Hold a 3.4 kg battery down on the flat floor plate of an exoskeleton's backpack. One is needed per machine, 100 a year.

Datum: the plate's surface, at the battery's centre. The battery is 206 mm long, 140 mm wide and 58 mm high. Other pieces locate it across its width; yours holds it down and locates it lengthwise. Two foam pads, 40 × 24 mm and 3 mm thick, go between your piece and the battery's top, centred 87 mm either side of the middle. They should be squeezed to 2 mm, to take up the battery's tolerance.

Leads cross 63.5 mm above the plate. The shell's walls stand 127 mm from the centre at each end. The plate can be tapped M3, and the screws must be reachable from above with the battery in place, as it gets exchanged. Allow 5 g for a stumble, which is 170 N away from the plate.

A strap across the battery does both jobs, and sheet with four bends makes it in one piece. I use 5052-H32, 2 mm thick and 40 mm wide like the pads. It bends cleanly to a 2.5 mm inside radius.

The inside is 207 mm long, 0.5 mm clear at each end, and 60 mm high: the 58 mm battery plus the squeezed pads. The top then lies at 62 mm, under the leads. The feet turn outward and end 122.5 mm from the centre, inside the shell's walls. Each has two M3 clearance holes 116 mm out, where a driver passes beside the battery.

In a stumble each pad pushes with 85 N. It sits only 17.5 mm from the upright, so the strip sees about 1.5 N m: on 26.7 mm³, 56 MPa, against a yield near 190. A load in the middle of the span would bend it much more, so the corners are the right place for the pads.

The part in OpenSCAD (millimetres):

```openscad
// Battery holder.

$fn = 96;
eps = 0.01;

CLEAR_M3 = 3.4;

function grid(xs, ys) = [for (y = ys, x = xs) [x, y]];

BATTERY = [206, 140, 58];
HOLDER_W = 40;
HOLDER_T = 2;
HOLDER_BEND = 2.5;
HOLDER_FOOT = 18;
HOLDER_PLAY = 0.5;
HOLDER_BOLTS = grid([-12, 12], [-BATTERY[0] / 2 - 13, BATTERY[0] / 2 + 13]);  // beside the battery, with nothing above them
PAD_ROOM = 2;

// centre line of the sheet
wall = BATTERY[0] / 2 + HOLDER_PLAY + HOLDER_T / 2;
top = BATTERY[2] + PAD_ROOM + HOLDER_T / 2;
bend = HOLDER_BEND + HOLDER_T / 2;

function arc(c, r, from, to, n = $fn / 4) =
    [for (i = [0:n]) let (a = from + (to - from) * i / n) c + r * [cos(a), sin(a)]];

function reversed(pts) = [for (i = [len(pts) - 1:-1:0]) pts[i]];
function mirrored(pts) = [for (p = pts) [-p[0], p[1]]];

// One side from foot to top, d outwards from the centre line
function side(d) = concat(
    [[wall + HOLDER_FOOT, HOLDER_T / 2 + d]],
    arc([wall + bend, HOLDER_T / 2 + bend], bend - d, 270, 180),
    arc([wall - bend, top - bend], bend + d, 0, 90)
);

module profile() {
    outer = side(HOLDER_T / 2);
    inner = side(-HOLDER_T / 2);
    polygon(concat(outer, reversed(mirrored(outer)), mirrored(inner), reversed(inner)));
}

module holder() {
    difference() {
        rotate([90, 0, 90])
            linear_extrude(height = HOLDER_W, center = true)
                profile();
        for (p = HOLDER_BOLTS)
            translate([p[0], p[1], -eps])
                cylinder(d = CLEAR_M3, h = HOLDER_T + 2 * eps);
    }
}

holder();
```
